- Lid over the opening through which a crew reaches a robot's fuses, plugs and brake-release levers.
- The opening is 156 x 108 mm with 10 mm corners, in a flat 2 mm cover. Datum: its centre.
- Six M4 nuts are fixed in the cover, at x = -70, 0 and 70 and y = ±62.
- A soft rubber gasket, 2 mm thick, lies between and should be squeezed to 1.6 mm.
- It must come off by hand, in gloves, without tools. Knurled M4 screws with heads 9.5 mm high are available.
- Moving parts leave 28 mm above the cover.
- Rain, sand and snow, -32 to 60 °C.
- 100 a year.

Sealing decides this lid: it has to press the gasket evenly between screws up to 124 mm apart. I use flat 5052-H32 sheet, 3 mm thick, which is stiffer than the 2 mm cover under it. Whether it seals midway between screws is to be tested with water.

The outline is 186 x 140 mm with 10 mm corners. It overlaps the opening by 15 mm at the ends and 16 mm at the sides, so the gasket has a full band outside the opening and the screws pass through it.

Six 4.5 mm holes suit the knurled screws. Gasket, lid and heads stack up to 14.1 mm, half the room there is. The piece needs only laser cutting and deburring; a folded rim would add stiffness, but the height is better left for fingers. Hands lift the lid by its outline, which the laser leaves sharp, so the deburring breaks its edges by 0.3 mm on both faces.

The part in CadQuery (millimetres):

```python
"""Service hatch. The centre of the opening lies at (0, -204); z = 0 is the lid's underside, which rests on the gasket, and z points up."""

import cadquery as cq

HATCH_AT = (0, -204)
HATCH = (186, 140)
HATCH_SCREWS = [(x, y) for x in (-70, 0, 70) for y in (-62, 62)]  # from the hatch's centre
CLEARANCE = {3: 3.4, 4: 4.5, 5: 5.5, 6: 6.6, 8: 9, 10: 11}
EDGE_BREAK = 0.3  # on cut edges that a hand meets

thickness = 3

result = (
    cq.Workplane("XY", origin=(*HATCH_AT, 0))
    .box(*HATCH, thickness, centered=(True, True, False))
    .edges("|Z")
    .fillet(10)
    .faces("|Z")
    .edges()
    .chamfer(EDGE_BREAK)  # the outline, on both faces
    .faces(">Z")
    .workplane(origin=(*HATCH_AT, thickness))
    .pushPoints(HATCH_SCREWS)
    .hole(CLEARANCE[4])
)
```
